- Head of a life-size roadside mannequin that must pass for a worker from a distance.
- Neck: the torso ends in a level 3 mm wall with a 79 mm hole. Datum: that wall's top face, on the hole's axis.
- Two M5 screws point at the axis from the neck's sides, 13 mm below the datum and 100 degrees to either side of the front.
- The head is set facing any way, then locked. It must not lift or nod in gusts, and comes off for dressing.
- It wears a hard hat, 228 x 189 mm inside, on a harness for heads from 510 mm round, and wraparound glasses. Both are riveted on at the temples with 3.2 mm rivets, through up to 2 mm of plastic.
- Sun and rain.
- 150 needed a year.

Drivers see a face only as light and shade, so nose, brow and lips are shallow forms that a rotational mould releases. The head is HDPE with a 2.5 mm wall, 150 mm wide, and moulded in one piece with its neck joint.

That joint is a 78 mm spigot, 36 mm long. The torso's 3 mm wall alone would let it rock, so it has a groove 5 mm deep, with its flat bottom from 6 to 16 mm below the datum. The two screws grip it there from both sides: they lock the turn at any angle, and their lower edge sits 0.5 mm above the groove's end, so the head can hardly lift. The groove's flanks slope, which suits the moulding.

A shoulder round the spigot carries the weight, and the face starts 2 mm above the neck, as a seam. Four 3.3 mm rivet holes are drilled at the temples, and a 14 mm hole in the spigot's end.

CAD program (CadQuery, mm):

```python
"""Head."""

import math
import cadquery as cq

WALL = 3
THIN_WALL = 2.5
HEAD = (  # from the neck seam, about the neck's axis
    (-8, -56, 76, 54, 2, 0.1), (6, -57, 97, 55, 2, 0.2), (18, -60, 103, 58, 2, 0.22), (36, -65, 98, 62, 2.1, 0.19), (55, -71, 97, 66, 2.2, 0.14),
    (76, -79, 93, 70, 2.3, 0.1), (100, -89, 89, 73, 2.4, 0.06), (125, -98, 81, 74, 2.4, 0.04), (150, -103, 80, 75, 2.4, 0.05),
    (178, -103, 78, 74, 2.3, 0.06), (205, -93, 62, 64, 2.2, 0.05), (225, -73, 36, 46, 2.1, 0), (236, -50, 10, 25, 2, 0), (240, -30, -12, 8, 2, 0))
FACE = ((-20, 0, 18), (34, 0, 18), (45, 7, 18), (55, 3, 20), (66, 10, 19), (76, 9, 16), (92, 24, 16), (106, 19, 14), (120, 12, 12),
        (136, 4, 12), (152, 3, 30), (175, 0, 30), (250, 0, 30))  # lips, nose and brow: (z, height, half width)
TEMPLE_RIVETS = {"glasses": (-3, 128), "harness": (12, 153)}  # (x, z) on each side of the head
CABLE_HOLE = 14
RIVET_D = 3.2
SPIGOT_D = 78
SPIGOT_L = 36
SPIGOT_GROOVE = (68, 6, 16)
NECK_SEAM = 2
RIVET_HOLE = RIVET_D + 0.1


def blend(rows, step):
    """Sections about a step apart, on curves that pass through the rows and never overshoot them."""
    rows = [(*r[:3], -r[3], *r[3:]) for r in rows]
    spans = [math.hypot(b[0] - a[0], max(abs(v - u) for u, v in zip(a[1:5], b[1:5]))) for a, b in zip(rows, rows[1:])]
    rates = [[(v - u) / h for u, v in zip(a, b)] for a, b, h in zip(rows, rows[1:], spans)]
    slopes = [rates[0], *([2 * p * q / (p + q) if p * q > 0 else 0 for p, q in zip(a, b)] for a, b in zip(rates, rates[1:])), rates[-1]]
    out = []
    for k, h in enumerate(spans):
        count = max(1, round(h / step))
        for t in (i / count for i in range(count)):
            out.append([(1 + 2 * t) * (1 - t) ** 2 * a + t * (1 - t) ** 2 * h * p + t * t * (3 - 2 * t) * b + t * t * (t - 1) * h * q
                        for a, b, p, q in zip(rows[k], rows[k + 1], slopes[k], slopes[k + 1])])
    return [*out, rows[-1]]


def section(row, turns):
    """The points of one level section at the given angles from the front."""
    z, x0, x1, y0, y1, n, taper = row
    spokes = [(math.cos(t), math.sin(t), (abs(math.cos(t)) ** n + abs(math.sin(t)) ** n) ** (-1 / n)) for t in turns]
    return [cq.Vector((x0 + x1 + (x1 - x0) * r * c) / 2, (y0 + y1 + (y1 - y0) * r * s * (1 - taper * r * c)) / 2, z) for c, s, r in spokes]


def moved_out(grid, amount):
    """Each point of a grid of sections, moved along the surface's normal by the amount."""
    last, count = len(grid) - 1, len(grid[0])
    return [[p + (ring[(j + 1) % count] - ring[j - 1]).cross(grid[min(i + 1, last)][j] - grid[max(i - 1, 0)][j]).normalized() * amount
             for j, p in enumerate(ring)] for i, ring in enumerate(grid)]


def face_relief(p):
    """Lips, nose and brow."""
    k = next(i for i, row in enumerate(FACE) if row[0] > p.z)
    t = (1 - math.cos(math.pi * (p.z - FACE[k - 1][0]) / (FACE[k][0] - FACE[k - 1][0]))) / 2
    height, width = (a + (b - a) * t for a, b in zip(FACE[k - 1][1:], FACE[k][1:]))
    return height * math.exp(-(p.y / width) ** 2) * (p.x > 0)


def head_body(grow=0, step=6, count=40, crowd=0.6):
    """A smooth solid through the rows of the head, grown (or shrunk, for a room) square to its surface.
    crowd gathers the points of each section at its front."""
    turns = [t - crowd * math.sin(t) for t in (math.tau * k / count - math.pi for k in range(count))]
    grid = [section(row, turns) for row in blend(HEAD, step)]
    grid = [[p + cq.Vector(face_relief(p), 0, 0) for p in ring] for ring in grid]
    grid = moved_out(grid, grow)
    for end in (0, -1):
        level = sum(p.z for p in grid[end]) / count
        grid[end] = [cq.Vector(p.x, p.y, level) for p in grid[end]]
    parameters = list(range(count + 1))
    return cq.Solid.makeLoft([
        cq.Wire.assembleEdges([cq.Edge.makeSpline(ring, periodic=True, parameters=parameters)]) for ring in grid])


def temple_spots(solid):
    """Where the rivets of the glasses and the harness sit, right and left, each (point, outward normal)."""
    skin = cq.Workplane(obj=solid).faces("not %PLANE").val()
    spots = []
    for x, z in TEMPLE_RIVETS.values():
        for side in (-1, 1):
            line = cq.Edge.makeLine(cq.Vector(x, side * 200, z), cq.Vector(x, 0, z))
            ends = [v.Center() for v in line.intersect(solid).Vertices()]
            point = max(ends, key=lambda p: side * p.y)
            normal = skin.normalAt(point)
            spots.append((point, normal if normal.y * side > 0 else normal * -1))
    return spots


def pierce(openings):
    """Holes through a shell's wall, each (point on its outer face, outward normal, diameter)."""
    return [cq.Solid.makeCylinder(d / 2, 4 * WALL + d / 2, point - normal * (2 * WALL + d / 4), normal) for point, normal, d in openings]


def head_form(wall=0):
    r, groove_r, (_, groove_top, groove_bottom) = SPIGOT_D / 2, SPIGOT_GROOVE[0] / 2, SPIGOT_GROOVE
    flank = (r - groove_r) / 2
    side = [(r + 14, 20), (r + 14, 2 * NECK_SEAM), (r + 6, 0), (r, 0), (r, flank - groove_top), (groove_r, -groove_top), (groove_r, -groove_bottom),
            (r, -groove_bottom - flank), (r, 4 - SPIGOT_L), (r - 4, -SPIGOT_L)]
    # the spigot, with the groove for the neck screws
    profile = cq.Workplane("XZ").polyline([(-wall, 20), *side, (-wall, -SPIGOT_L)]).close()
    if wall:
        profile = profile.offset2D(-wall, "arc")
    spigot = profile.revolve(360, (0, 0, 0), (0, 1, 0))
    above_seam = cq.Workplane("XY", origin=(0, 0, NECK_SEAM + wall)).rect(600, 600).extrude(400)
    return spigot.union(above_seam.intersect(cq.Workplane(obj=head_body(-wall))))


def head_openings():
    rivets = [(point, normal, RIVET_HOLE) for point, normal in temple_spots(head_body())]
    return rivets + [(cq.Vector(0, 0, -SPIGOT_L), cq.Vector(0, 0, -1), CABLE_HOLE)]


head = head_form().cut(head_form(THIN_WALL))
head = head.cut(cq.Workplane("XY").newObject(pierce(head_openings())))

result = head
```
